Two charging sockets on a sewer crawler each need a removable closure, so 120 a year. The crew opens it for every charge with the 4 mm hexagon key they carry, often with gritty hands, and it must hold to IP67.

From the outer face inward, the port in anodised aluminium has a mouth chamfered from 22 mm to a smooth 20.1 mm bore, which ends at 4.5 mm depth. An M14 x 1 thread follows down to 13.5 mm, and the floor is at 15 mm. On the floor stands the socket: a flange of 12.4 mm, 2 mm high, and a shell of 10 mm that reaches 9.5 mm up. The closure should not stand proud of the face. It should seal even when nobody has tightened it hard.

To seal without being tight, the plug must seal on its rim and not under its head. The 20 mm head therefore carries a captive O-ring in a groove 17.8 mm across. In the 20.1 mm bore that squeezes a 1.5 mm cord to 1.15 mm, or 23%. The ring sits outside the thread and keeps grit off it.

The plug is turned from 303 stainless bar and blackened; it is worn by a key at every charge. It is 12 mm long and ends 3 mm above the port's floor, clear of the socket's flange. A 10.4 mm hollow, 7 mm deep, goes over the shell and leaves 0.5 mm above it.

The hexagon is 3.5 mm deep. With its drilled bottom, that leaves a 1 mm web over the hollow, so the socket opens no path for water. A neck behind the head lets the thread run out.

The model, in CadQuery:

```python
"""Port plug."""

import cadquery as cq

GROOVE_W = 2
GROOVE_DEEP = 1.15
LEAD_IN, EDGE = 0.5, 0.3  # chamfers
SLIP = 0.1
PLUG_D = 20
PLUG_KEY = 4
PLUG_KEY_PLAY = 0.05
PLUG_HEAD, PLUG_KEY_DEEP, PLUG_SEAL_Z = 4.5, 3.5, 2.5  # the O-ring is captive in the head's rim and keeps grit off the thread
PLUG_M = 14
PLUG_L = 12
PLUG_NECK = 12.6
PLUG_NECK_L = 1.6
PLUG_HOLLOW = (10.4, 7)  # it goes over the socket's shell
PORT_BORE = PLUG_D + SLIP
PLUG_GROOVE_D = PORT_BORE - 2 * GROOVE_DEEP


def sink_hole(d, depth, z=0):
    """A flat-bottomed hole down from height z."""
    return cq.Workplane("XY", origin=(0, 0, z)).circle(d / 2).extrude(-depth)


PLUG_PROFILE = [(0, -PLUG_L), (PLUG_M / 2 - 0.7, -PLUG_L), (PLUG_M / 2, 0.7 - PLUG_L), (PLUG_M / 2, -PLUG_HEAD - PLUG_NECK_L),
                (PLUG_NECK / 2, -PLUG_HEAD - PLUG_NECK_L), (PLUG_NECK / 2, -PLUG_HEAD), (PLUG_D / 2 - EDGE, -PLUG_HEAD),
                (PLUG_D / 2, EDGE - PLUG_HEAD), (PLUG_D / 2, -LEAD_IN), (PLUG_D / 2 - LEAD_IN, 0), (0, 0)]

# O-ring groove
groove = (
    cq.Workplane("XY", origin=(0, 0, -PLUG_SEAL_Z))
    .circle(PLUG_D)
    .circle(PLUG_GROOVE_D / 2)
    .extrude(GROOVE_W / 2, both=True)
)

key = (
    cq.Workplane("XY")
    .polygon(6, PLUG_KEY + PLUG_KEY_PLAY, circumscribed=True)
    .extrude(-PLUG_KEY_DEEP)
    .rotate((0, 0, 0), (0, 0, 1), 30)
)

plug = (
    cq.Workplane("XZ")
    .polyline(PLUG_PROFILE)
    .close()
    .revolve(360, (0, 0, 0), (0, 1, 0))
    .cut(groove)
    .cut(sink_hole(*PLUG_HOLLOW, z=PLUG_HOLLOW[1] - PLUG_L))
    .cut(sink_hole(PLUG_KEY, PLUG_KEY_DEEP + 0.5))
    .cut(key)
)

result = plug
```
